- Stops a clamp's bar from running back under load, lets it through the other way, and lets go when a lever pushes it.
- Datum: the bar's middle, and a fixed edge in the jaw. That edge touches its front face 24 mm above the middle.
- Bar: 19 × 6 mm, tempered steel, dry, friction about 0.15. It pulls forward with 1,330 N.
- A spring round the bar, 24 mm across, presses on the back with about 21 N.
- The release lever's rib meets the front face 52 mm below the middle, with up to 300 N.
- From about 20 mm below the middle, the trigger's cheeks pass on both sides, 11.5 mm apart.
- It is fitted from below, through a passage 20.8 mm wide. The roof is 25.7 mm above the middle.
- 20,000 a year, each good for 5,000 clampings.

The bar's pull has to tighten the grip. Held at the top and dragged forward at its middle, a slotted plate leans further the harder the bar pulls. With a 19.2 mm slot and 4 mm of thickness, it bites at 2.6° and locks from a friction of 0.10.

It is 20 mm wide, to pass up through the 20.8 mm passage, and its top at 25.3 mm just covers the rocking edge.

Below the slot it narrows to a tang, 9 mm tapering to 8 mm, which stays between the trigger's cheeks and ends 56 mm below the middle, past the lever's rib. At the tang's root the lever causes about 300 × 33 / 24 = 410 MPa. That is modest for C45 at 54 HRC, the hardness that the biting edges need anyway.

Blanking gives the outline and a broach the slot, both before hardening. Rounded corners ease the tang into the plate.

The part in CadQuery (millimetres):

```python
"""Brake plate."""

import cadquery as cq

PLAY = 0.2
BAR_H = 19
BAR_R = 1
BAR_T = 6
PLATE_T = 4
BRAKE_W = 20
TANG_W = 8
SLOT_H, SLOT_W, SLOT_R = BAR_H + 0.2, BAR_T + 0.4, BAR_R + PLAY  # the slot's height +0.05, the bar's h11
LOAD_Y = 24
PUSHER_Y = -52
BRAKE_SIDE = [(BRAKE_W / 2, LOAD_Y + 1.3, 2), (BRAKE_W / 2, -13, 4), (4.5, -19, 5), (TANG_W / 2, PUSHER_Y - 4, 2)]

corners = BRAKE_SIDE + [(-x, y, radius) for x, y, radius in reversed(BRAKE_SIDE)]

plate = cq.Workplane("XY").polyline([(x, y) for x, y, _ in corners]).close().extrude(PLATE_T)
for x, y, radius in corners:
    plate = plate.edges(cq.selectors.NearestToPointSelector((x, y, PLATE_T / 2))).fillet(radius)

slot = (
    cq.Workplane("XY")
    .box(SLOT_W, SLOT_H, PLATE_T, centered=(True, True, False))
    .edges("|Z")
    .fillet(SLOT_R)
)

result = plate.cut(slot)
```
